- One plate for either end of a series of three AA cells in a toy. At one end it meets a cell's plus pole. At the other it carries a soldered conical spring with a base coil 8.6 mm outside and 7.6 mm inside.
- It slides into a moulded slot 12.2 mm wide and 0.5 mm thick, which widens slightly toward its mouth. The battery door closes 14.7 mm above the slot's floor.
- The cell's axis is 7.3 mm above that floor.
- Plastic posts beside the cell stand 1.7 mm in from the slot's back wall. A cell put in backwards must rest on them and make no contact.
- Under the slot, a 3.2 mm wide window leads through a 1.25 mm floor to the wiring side, where a lead or a fuse leg is soldered on.
- Cell force 3 to 4 N, current up to 0.8 A.
- 200,000 a year, two in each toy.

A flat plate that must conduct, take solder and resist tarnish suits 0.3 mm DC01 strip, stamped and nickel plated. At this volume one die makes both ends.

The plate is 12 mm wide and 14.4 mm tall, so the door shuts over it. A barb on each side makes it 12.6 mm across, biting about 0.16 mm a side into the slot. No other fastening is needed.

The dimple is 0.8 mm high with a flat top 2.4 mm across. With the plate's thickness its top stands 1.1 mm from the back wall, or 1.3 mm if the plate takes up its 0.2 mm of play in the slot, which still leaves it about 0.4 mm behind the posts. A plus pole reaches it, but the flat end of a reversed cell does not. At its foot the dimple is 4 mm across, so it lies inside the spring's base coil and leaves the plate round it free for solder.

A tab 2.6 mm wide reaches 5.5 mm down through the window, with a 1.2 mm hole for the lead.

The model, in FreeCAD:

```python
"""End contact, flat in x and y. y = 0 is the plate's lower edge, which stands 0.1 mm above the slot's floor; the dimple rises toward +z."""

import FreeCAD as App
import Part
from FreeCAD import Vector

FIT = 0.1
CELL_PITCH = 14.7
CELL_Y = 23.4
BAY_FLOOR = 16.1
CONTACT_T, CONTACT_W, CONTACT_H, BARB = 0.3, 12, 14.4, [(0, 2), (0.3, 4), (0, 4)]
DIMPLE_D = 2.4
DIMPLE_H = 0.8
SOLDER_TAB = (2.6, 5.5)


def dimples(cells):
    """Where the cells' poles meet a contact."""
    return [((k - (cells - 1) / 2) * CELL_PITCH, CELL_Y - BAY_FLOOR - FIT) for k in range(cells)]


cells = 1

width = CONTACT_W + (cells - 1) * CELL_PITCH
plate = Part.makeBox(width, CONTACT_H, CONTACT_T, Vector(-width / 2, 0, 0))
plate = plate.makeFillet(0.5, [e for e in plate.Edges if e.BoundBox.ZLength > CONTACT_T / 2])

additions = []
for way in (1, -1):  # barbs that bite into the ends of the slot
    points = [Vector(way * (width / 2 + out), y, 0) for out, y in BARB]
    barb = Part.Face(Part.makePolygon(points + points[:1]))
    additions.append(barb.extrude(Vector(0, 0, CONTACT_T)))
if cells == 1:
    tab = Part.makeBox(SOLDER_TAB[0], SOLDER_TAB[1], CONTACT_T, Vector(-SOLDER_TAB[0] / 2, -SOLDER_TAB[1], 0))
    hole = Part.makeCylinder(0.6, CONTACT_T + 2, Vector(0, 1.4 - SOLDER_TAB[1], -1))
    additions.append(tab.cut(hole))
part = plate.multiFuse(additions).removeSplitter()

for x, y in dimples(cells):
    part = part.fuse(Part.makeCone(DIMPLE_D / 2 + DIMPLE_H, DIMPLE_D / 2, DIMPLE_H, Vector(x, y, CONTACT_T)))
for x, y in dimples(cells):
    part = part.cut(Part.makeCone(DIMPLE_D / 2 + DIMPLE_H, DIMPLE_D / 2, DIMPLE_H, Vector(x, y, 0)))

result = part.removeSplitter()
Part.show(result)
```
